Heights here are from the bench. Under a hanging water tank, an M5 screw runs up from a 20 mm washer, whose upper face is at 10 mm, to a bracket on the tank, whose lower face is at 73.5 mm and has a 5.5 mm hole. The part wanted keeps those two faces apart when the screw is tightened, passes through a 12 mm hole in the cabinet's base (14 to 16 mm) without touching it, and carries a sponge ring of 10 mm bore between base and washer; 4,000 a year, in damp air.

Without a solid stop, tightening the screw would crush the sponge and pull the tank's floor towards the base. A plain tube, 63.5 mm long, takes the clamping force instead, and leaves the sponge 4 mm of height whatever the torque.

An outside diameter of 10 mm fits the sponge and clears the base's hole by 1 mm all round, so the tank can grow and settle freely. A 2 mm wall leaves a 6 mm bore for the M5 screw and 50 mm² of section: a 3 kN clamping force makes only 60 MPa.

It is sawn from stock 304 stainless tube. Only the length needs care, since it sets the squeeze on the sponge.

The model, in CadQuery:

```python
"""Tie sleeve, upright; z = 0 is its lower end, 10 mm above the bench."""

import cadquery as cq

FOOT_H = 14
FLOOR = 105
FLOOR_T = 1.5
TIE_H = 30
TIE_SLEEVE_D = 10
TIE_SLEEVE_WALL = 2
SPONGE_SET = 4
UNDERSIDE = FLOOR - FLOOR_T
TIE_Z = FOOT_H - SPONGE_SET
TIE_SLEEVE_L = UNDERSIDE - TIE_H - TIE_Z

bore = TIE_SLEEVE_D - 2 * TIE_SLEEVE_WALL
outside = TIE_SLEEVE_D
height = TIE_SLEEVE_L

result = cq.Workplane("XY").circle(outside / 2).circle(bore / 2).extrude(height)
```
